While glue sets on a motor's rotor, 18 arc magnets of alternating polarity pull towards each other, and something must keep them 20 degrees apart; it may stay on the rotor, which turns at 400 rpm. With the magnets' upper ends as zero, each magnet spans 17 degrees between diameters 127.1 and 138 and hangs down 28 mm from there, on a steel ring of 127 mm that widens above zero to a collar of 129 mm, 3.5 mm high. The fixed winding has a bore of 140 mm, and 300 rotors are built a year.

Only 3 degrees, about 3.3 mm, lie free between neighbouring magnets. A finger in each gap fills that space less 0.2 mm a side, which leaves it about 3 mm wide. The fingers need to hold the pitch only at the magnets' ends, so they are 4 mm long.

They hang from a ring that slips over the collar with 0.2 mm a side: 129.4 mm inside, 137 mm outside and 3.5 mm high, like the collar. At 137 mm it stays 0.5 mm below the magnets' surface and 1.5 mm from the winding.

Nylon does not disturb the magnetic field. Eighteen small fingers on a thin ring would be slow to mill, and 300 a year are few for a mould, so the cage is sintered from PA12 powder, ring down. It is glued in and stays.

CAD program (FreeCAD, mm):

```python
"""Magnet cage. A ring round the rotor's collar, with a finger in each gap; z = 0 is the magnets' upper end."""

import math
import FreeCAD as App
import Part
from FreeCAD import Vector

LEAD_IN = 0.5  # chamfer on seats, spigots and bores
POLES = 18
MAGNET_ARC = 17  # degrees
CAGE_OD = 137  # its fingers keep the magnets' pitch
CAGE_RING_H = 3.5
CAGE_FINGER_L = 4
CAGE_PLAY = 0.2  # a side
ROTOR_OD = 127
ROTOR_COLLAR_D = 129  # the magnets stop on it

root, ring = ROTOR_OD + 2 * CAGE_PLAY, ROTOR_COLLAR_D + 2 * CAGE_PLAY
play = math.degrees(2 * CAGE_PLAY / root)

# The ring and a full skirt, from which the magnets' gaps leave the fingers
section = Part.makePolygon([
    Vector(root / 2, 0, -CAGE_FINGER_L),
    Vector(CAGE_OD / 2 - LEAD_IN, 0, -CAGE_FINGER_L),
    Vector(CAGE_OD / 2, 0, -CAGE_FINGER_L + LEAD_IN),
    Vector(CAGE_OD / 2, 0, CAGE_RING_H),
    Vector(ring / 2 + LEAD_IN, 0, CAGE_RING_H),
    Vector(ring / 2, 0, CAGE_RING_H - LEAD_IN),
    Vector(ring / 2, 0, 0),
    Vector(root / 2, 0, 0),
    Vector(root / 2, 0, -CAGE_FINGER_L),
])
cage = Part.Face(section).revolve(Vector(0, 0, 0), Vector(0, 0, 1), 360)

gap = Part.makeCylinder(CAGE_OD, 2 * CAGE_FINGER_L, Vector(0, 0, -2 * CAGE_FINGER_L), Vector(0, 0, 1), MAGNET_ARC + 2 * play)
gaps = [gap.rotated(Vector(0, 0, 0), Vector(0, 0, 1), i * 360 / POLES - play) for i in range(POLES)]

result = cage.cut(gaps)
Part.show(result)
```
